The gear reducer under a positioner's turntable is regreased from below, and the old grease must leave upward through the table's centre. We need a cap that closes the table's bore and takes the outlet pipe.

Zero is the table's inner seat, which looks up. The bore is 60 mm wide and 17 mm deep with 1 mm chamfers, and the reducer's face lies at its bottom. A ring of screw heads on the seat leaves a radius of 51 mm free. The recess above is 14 mm deep. The pipe has an M10 x 1 taper stub 5 mm long, under a hexagon of 14 mm. Grease arrives under light pressure from a hand gun, and the table may stand at any angle. 100 a year.

Since nothing has to come apart here, the cap is a press fit: 60.08 mm in the 60 mm bore. That holds it and keeps the grease in without screws or a seal.

It goes 12 mm into the bore and so stays 5 mm off the reducer's face, where grease can gather and find the outlet. A collar 66 mm wide and 3 mm high stops it on the seat. The collar stays 18 mm clear of the screw heads. The M10 x 1 thread runs right through the middle, so it is both the pipe's seat and the grease's way out. A chamfer of 1 mm leads the cap in.

C45 bar suits it: the part is round, is turned from both sides and tapped, and is then blackened.

The part in FreeCAD (millimetres):

```python
"""Table cap. Pressed into the table down to its collar, on z = 0; it takes the outlet pipe."""

import FreeCAD as App
import Part
from FreeCAD import Vector

PRESS = 0.08
OUTLET_THREAD = (10, 1)

TABLE_BORE, TABLE_CAP_L, TABLE_CAP_COLLAR = 60, 12, 3


def turned(profile):
    """Revolves (radius, height) corners about z."""
    points = [Vector(r, 0, z) for r, z in profile]
    face = Part.Face(Part.makePolygon(points + points[:1]))
    return face.revolve(Vector(0, 0, 0), Vector(0, 0, 1), 360)


def disc(d, start, end):
    return Part.makeCylinder(d / 2, end - start, Vector(0, 0, start))


radius = (TABLE_BORE + PRESS) / 2
cap = turned([
    (0, -TABLE_CAP_L),
    (radius - 1, -TABLE_CAP_L),
    (radius, -TABLE_CAP_L + 1),
    (radius, 0),
    (radius + 3, 0),
    (radius + 3, TABLE_CAP_COLLAR - 0.5),
    (radius + 3 - 0.5, TABLE_CAP_COLLAR),
    (0, TABLE_CAP_COLLAR),
])
cap = cap.cut(disc(OUTLET_THREAD[0], -TABLE_CAP_L, TABLE_CAP_COLLAR))

result = cap
Part.show(result)
```
